A robot's turret turns a little more than once round, then must be stopped. A dog under the turret pushes your part along a straight slot until it meets a crush tube. Datum: the slot's floor, at mid-length.

- Slot: 26.5 mm wide, 213 mm from the turret's axis, along the tangent.
- Tubes: 25 mm diameter, centres 12 mm up, end faces 82 mm either side of the middle.
- Dog: 28 mm long, wider than the slot, underside 30 mm up. The turret's disc is 54 mm up.

The tube must be met when the dog's middle is 26 mm past the slot's. The drive pushes with 30 kN; the tube folds at 74 kN, and your part must not yield before. Dry and dusty. 300 a year.

The part needs a nose for the dog to push and a foot to meet the tube, so it is a flat T, cut by laser from 25 mm plate. Rolled plate can be 1.3 mm over size and still slides in the 26.5 mm slot, so its faces need no milling. Zinc plating keeps it from rusting fast.

The nose is 28 mm long and 52 high, 2 mm clear of the disc. The foot is 28 mm high, so it covers the tube's end and passes 2 mm under the dog, which then holds the heel down when the push tries to tip it. Its length follows from the stop's place: 82 − 26 − 14 − 14 = 28 mm each side, 56 in all.

At 74 kN, acting 13 mm above the nose's root, bending is 74,000 × 13 / 3,267 = 294 MPa. S235 would yield; S355 holds.

The model, in CadQuery:

```python
"""Stop slider, drawn lying flat: x runs along the slot from mid-length, y up from the slot's floor, z through the plate from one face."""

import cadquery as cq

BOX_H = 278
SLIDER_L = 56
SLIDER_W = 25
SLIDER_FOOT = 28
SLIDER_SUNK = 44
DOG_L = 28
DISC_LOW = 288

height = DISC_LOW - BOX_H + SLIDER_SUNK - 2
half = [(SLIDER_L / 2, 0), (SLIDER_L / 2, SLIDER_FOOT), (DOG_L / 2, SLIDER_FOOT), (DOG_L / 2, height)]

slider = (
    cq.Workplane("XY")
    .polyline([*half, *[(-x, y) for x, y in half[::-1]]])
    .close()
    .extrude(SLIDER_W)
)
slider = (
    slider.edges("|Z")
    .filter(lambda e: abs(e.Center().x) < SLIDER_L / 2 - 1 and e.Center().y < height - 1)
    .fillet(2)
)
slider = slider.edges("|Z and (<X or >X)").fillet(1)
slider = slider.edges("|Z and >Y").fillet(1.5)

result = slider
```
